- A suction chamber has a sloping shoulder at each end of its roof. This part is fixed to the middle of one shoulder, outside, and stiffens it, so that the sheet doesn't bow and drum as the suction changes.
- The shoulder is 3 mm steel sheet at 45 degrees. It measures 331 mm up the slope, from bend to bend, and is flat for 326 mm of that.
- Lifting plates stand on the slope at both sides, 708 mm apart.
- Worst suction: 5 kPa. The middle should bow by less than 1 mm.
- Nothing may be cut into the shoulder, which must stay airtight.
- Surroundings: a machine hall with oil haze, 10 to 40 °C.
- 160 a year; no press dies.

Left bare, a strip of the shoulder 280 mm wide and supported at its bends would bow by 5 x 1.4 x 331⁴ / (384 x 210,000 x 630) = 1.7 mm. It needs depth rather than thickness.

I fold a shallow tray from 2 mm S235, 300 x 280 mm, with all four edges turned up to 16 mm. Its floor lies on the shoulder and its edges stand outward. The two that run up the slope do most of the work: with the tray welded on, the strip is about fourteen times as stiff. At 300 mm the tray covers nearly the whole flat, and stays off the bends.

The corners are relieved by 5 mm. The four edges can then be folded on a plain brake without colliding, and liquid caught behind the lower edge can run out.

It is laser cut, folded, welded on and painted with the chamber. The shoulder itself stays uncut.

CAD program (FreeCAD, mm):

```python
"""Shoulder cover."""

import math

import FreeCAD as App
import Part
from FreeCAD import Vector

LIGHT = 2
HATCH_L, HATCH_W, HATCH_H = 300, 280, 16


def channel(width, height, t):
    """A U section in the XZ plane with its back on z = 0. The inner radii are t."""
    x = width / 2
    outer = 2 * t
    cx = x - outer

    def line(x1, z1, x2, z2):
        return Part.LineSegment(Vector(x1, 0, z1), Vector(x2, 0, z2)).toShape()

    def bend(side, radius):
        d = radius * math.sqrt(0.5)
        return Part.Arc(
            Vector(side * (cx + radius), 0, outer),
            Vector(side * (cx + d), 0, outer - d),
            Vector(side * cx, 0, outer - radius),
        ).toShape()

    edges = [
        line(-x, height, -x, outer),
        bend(-1, outer),
        line(-cx, 0, cx, 0),
        bend(1, outer),
        line(x, outer, x, height),
        line(x, height, x - t, height),
        line(x - t, height, x - t, outer),
        bend(1, t),
        line(cx, t, -cx, t),
        bend(-1, t),
        line(-x + t, outer, -x + t, height),
        line(-x + t, height, -x, height),
    ]
    return Part.Face(Part.Wire(edges))


def extrude_both(face, amount):
    """Extrude a section in the XZ plane by the amount each way along y."""
    return face.translated(Vector(0, -amount, 0)).extrude(Vector(0, 2 * amount, 0))


width = HATCH_L
length = HATCH_W
height = HATCH_H
t = LIGHT

notch = 2 * t + 1
sides = extrude_both(channel(width, height, t), length / 2 - notch)
ends = extrude_both(channel(length, height, t), width / 2 - notch)
ends = ends.rotated(Vector(0, 0, 0), Vector(0, 0, 1), 90)
tray = sides.fuse(ends).removeSplitter()

result = tray
Part.show(result)
```
